- Lets a lampshade's hub turn freely on a lamp's neck while the parts above it are clamped tight.
- Datum: top face of the neck, 19.05 mm across. An M10 x 1 nipple rises through its middle.
- Hub: stands on that face, 6 mm thick, with a 12 mm bore. Its top has a recess 16 mm across for a wave washer (12.2 x 15.8 mm), which presses down with 30 N when it is 1.6 mm high. The recess floor is at 4.55 mm.
- Above: a thin brass cup with a 10.2 mm hole, drawn down by a nut on the nipple. The clamping force must not reach the hub.
- Shade and hub weigh 0.7 kg; a hand turns them with up to 10 N.
- Seen from the side, antique brass look. 400 a year.

The clamping force needs its own way past the hub. A sleeve 11.95 mm across goes down through the hub's bore and seats on the neck. It is 6.15 mm long against a 6 mm hub, so the hub keeps 0.15 mm of end play however hard the nut is tightened. The same sleeve is the hub's journal, with 0.05 mm of play in the 12 mm bore.

Above it a flange 19.05 mm across, the same as the neck, covers the 16 mm recess. Its underside lies 1.6 mm above the recess floor, so the wave washer gives its 30 N.

The flange is 4.2 mm high, with 0.3 mm chamfers. The hole is 10.2 mm, which clears the nipple and leaves the sleeve a wall of about 0.9 mm. The piece is turned from brass C360 bar.

The part in FreeCAD (millimetres):

```python
"""Spacer. Its journal seats on the neck, so the cup nut clamps it and not the hub.

Z = 0 is the flange's underside, 6.15 mm above the neck's top face.
"""

import FreeCAD as App
import Part
from FreeCAD import Vector

EDGE = 0.3
RUN_PLAY = 0.05
NECK_D = 19.05
SPACER_H = 4.2
LAMP_HOLE = 10.2
HUB_T = 6
HUB_BORE, HUB_GAP = 12, 0.15  # the hub turns all round on the spacer's journal, so the shade never twists the wires
JOURNAL_D = HUB_BORE - RUN_PLAY
JOURNAL_H = HUB_GAP + HUB_T

journal = Part.makeCylinder(JOURNAL_D / 2, JOURNAL_H, Vector(0, 0, -JOURNAL_H))

flange = Part.makeCylinder(NECK_D / 2, SPACER_H)
rims = [e for e in flange.Edges if isinstance(e.Curve, Part.Circle)]
flange = flange.makeChamfer(EDGE, rims)

hole = Part.makeCylinder(LAMP_HOLE / 2, JOURNAL_H + SPACER_H + 2, Vector(0, 0, -JOURNAL_H - 1))
spacer = flange.fuse(journal).cut(hole).removeSplitter()

result = spacer
Part.show(result)
```
